We need 10,000 retaining rings a year for the front of a miniature air cylinder. The ring keeps a small cover, and the rod seal behind it, in the housing.

Measured from the housing's front face:
- The groove is 5.95 mm in diameter and runs from 0.7 to 1.2 mm.
- The ring enters through a 5.7 mm opening, by a tapered sleeve.
- The cover's shoulder lies at 1.2 mm and is 5.65 mm across. A round nose of 4.4 mm stands in front of it, through the middle of the ring.
- The cover pushes outward with up to 12 N at test pressure.
- The ring must not rattle, and must not take a set on its way in.
- A service bench takes it out with a pick when the seal is changed.

Between the 4.4 mm nose and the 5.7 mm opening there is a ring of room only 0.65 mm wide. Plier eyes don't fit in that, so the ring is plain, with a gap of 41° where a pick can get hold. Both ends are cut on a slant.

It is stamped from 0.4 mm spring steel strip, then hardened, tumbled and blackened. The 0.5 mm groove leaves it 0.1 mm of end play.

Free, it measures 6.0 mm outside, 0.05 mm over the groove, so it presses on the groove's floor and doesn't rattle. It is 0.525 mm wide. Closing it to 5.7 mm strains the edges by about 0.6 per cent, which hardened spring steel takes without a set. At that point its inside is still 4.65 mm and clears the nose.

CAD program (CadQuery, mm):

```python
"""Circlip. Z = 0 is its front side, 0.8 mm behind the housing's front face when it rests on the cover's shoulder; Z points to the rear."""

from math import cos, radians, sin
import cadquery as cq

CLIP_SEATED_D = 4.9  # inside, as it sits in its groove
CLIP_GROOVE_D = 5.95
CLIP_SPRING, CLIP_THICK = 0.05, 0.4  # drawn free: it presses on the groove's floor, yet passes the opening without a set
CLIP_INSIDE_D, CLIP_OUTSIDE_D = CLIP_SEATED_D + CLIP_SPRING, CLIP_GROOVE_D + CLIP_SPRING
CLIP_GAP, CLIP_SLANT = 41, 40
GAP_INWARD, GAP_OUTWARD = 0.3, 1  # how far each cut of the gap runs from the inner edge


def clip_gap():
    """Corners of the circlip's gap: each cut runs through the inner edge at CLIP_SLANT to the radius."""
    corners = []
    for side, runs in ((-1, (-GAP_INWARD, GAP_OUTWARD)), (1, (GAP_OUTWARD, -GAP_INWARD))):
        at = radians(side * CLIP_GAP / 2)
        way = at + radians(CLIP_SLANT)
        corners += [(CLIP_INSIDE_D / 2 * sin(at) + run * sin(way), CLIP_INSIDE_D / 2 * cos(at) + run * cos(way)) for run in runs]
    return corners[:2] + [(corners[2][0], corners[1][1])] + corners[2:]


clip = (
    cq.Workplane("XY")
    .circle(CLIP_OUTSIDE_D / 2)
    .circle(CLIP_INSIDE_D / 2)
    .extrude(CLIP_THICK)
    .cut(cq.Workplane("XY").polyline(clip_gap()).close().extrude(CLIP_THICK))
)

result = clip
```
